- Clamps a washable turntable to its spindle, and is what the cook turns to free it.
- Datum: z 0 on top of the table's central web, on the spindle's axis.
- It sits in a round recess, radius 54.1 at the web and 54.7 at the table's top, z 28. Nothing should stand above the table.
- An M8 stud rises from the web, threaded from z 0.5 to 8, with its tip at z 9.
- Two 6 mm dowels end flush with the web at radius 20; the grip must not bear on them.
- Turned by a wet hand with about 2 N m.
- Rice, vinegar, daily washing.
- 1,200 a year.

Nothing may stand proud, so the handle is sunk: a bowl 70 across and 18 deep, with a bar across it. The bar tapers from about 11 to 8.4 mm and stops 4 mm below the rim, so a wet hand can turn it from above.

PP stands the washing and moulds the whole shape at once. The bar is cored from below, which keeps its walls thin. A thread in PP would wear, so a 15 mm boss takes a knurled M8 insert, 8 long, starting 1 mm above the web. Common M8 inserts are about 10 mm across their knurls and want a hole of about 9.7, so the boss's hole is 9.7 mm wide. In a hole of 9 mm the knurls would push aside about three times as much PP, and could split the boss. At 9.7 the boss keeps a wall of about 2.5 mm.

The clamping is done by a ring of 13 to 15 radius, inside the dowels' circle. The 2 N m work against friction in the thread and at the ring's 14 mm radius. Wet, at a friction of 0.1, that is a lever of about 0.6 + 1.4 = 2 mm, so the thread pulls with about 2/0.002 = 1,000 N; at 0.2 it is about half that. The bar's cores cut two gaps of 7 mm in the ring. On the 147 mm² that are left, 1,000 N is 7 MPa, which PP carries.

The outer rim has a radius of 54 and ends flush with the table. The gap round it, about 0.5 mm at its narrowest, keeps rice out of the recess.

CAD program (CadQuery, mm):

```python
"""Centre grip. The top of the table's web, z 0 in the brief, lies at z = 91 here."""

import math
import cadquery as cq

WALL = 2.5
DRAFT = 1
TABLE_Z = 119
GRIP_R = 54
BOWL_R = 35
BOWL_Z = 101
HUB_Z = 88


def lean(depth, angle):
    return depth * math.tan(math.radians(angle))


def level(z):
    return cq.Workplane("XY", origin=(0, 0, z))


def flank(x):
    """Upright at x, looking to the right: sketches run in y and z."""
    return cq.Workplane("YZ", origin=(x, 0, 0))


def turned(points):
    """A round piece from half its section: corners (radius, z)."""
    return cq.Workplane("XZ").polyline(points).close().revolve(360, (0, 0, 0), (0, 1, 0))


def round_rim(body, rim, r):
    """Rounds the circular edge whose radius is rim."""
    return body.edges("%CIRCLE").filter(lambda e: abs(e.radius() - rim) < 1e-3).fillet(r)


grip = turned([(0, BOWL_Z - WALL), (BOWL_R - 3 + WALL, BOWL_Z - WALL), (BOWL_R + WALL, TABLE_Z - WALL), (GRIP_R - WALL - 0.2, TABLE_Z - WALL), (GRIP_R - WALL, TABLE_Z - 10), (GRIP_R, TABLE_Z - 10),
               (GRIP_R - 0.2, TABLE_Z), (BOWL_R, TABLE_Z), (BOWL_R - 3, BOWL_Z), (0, BOWL_Z)])
for rim, r in ((BOWL_R - 3 + WALL, 14.5), (GRIP_R - 0.2, 1.5), (BOWL_R, 2), (BOWL_R - 3, 12)):
    grip = round_rim(grip, rim, r)

bowl = turned([(0, BOWL_Z - 1), (BOWL_R - 2, BOWL_Z - 1), (BOWL_R + 1, TABLE_Z - 1), (0, TABLE_Z - 1)])
bowl = round_rim(bowl, BOWL_R - 2, 13)
bar = (
    flank(-BOWL_R - 5)
    .polyline([(-6, BOWL_Z - 6), (6, BOWL_Z - 6), (4.2, TABLE_Z - 4), (-4.2, TABLE_Z - 4)])
    .close()
    .extrude(2 * BOWL_R + 10)
    .edges("|X and >Z")
    .fillet(3.5)
    .intersect(bowl)
)

# boss for the M8 insert
boss = turned([(0, HUB_Z + 4), (7.5 - lean(BOWL_Z - HUB_Z - 5, DRAFT), HUB_Z + 4), (7.5, BOWL_Z - 1), (0, BOWL_Z - 1)])

# the ring that clamps the table
ring = turned([(12.8, BOWL_Z - 1), (13, HUB_Z + 3), (15, HUB_Z + 3), (15.2, BOWL_Z - 1)])

# the bar is cored from below
wedge = (
    flank(-BOWL_R)
    .polyline([(-4.4, HUB_Z), (4.4, HUB_Z), (2, TABLE_Z - 6.5), (-2, TABLE_Z - 6.5)])
    .close()
    .extrude(2 * BOWL_R)
)

result = grip.union(bar).union(boss).union(ring)
for x0, x1, width in ((-BOWL_R + 3.8, -7.5, 7.2), (-3.6, 3.6, 5.2), (7.5, BOWL_R - 3.8, 7.2)):
    core = level(HUB_Z + 2).center((x0 + x1) / 2, 0).rect(x1 - x0, width).extrude(25, taper=DRAFT)
    result = result.cut(core.intersect(wedge))

# for an insert about 10 across its knurls
result = result.cut(level(HUB_Z + 4).circle(9.7 / 2).extrude(8.5))
```
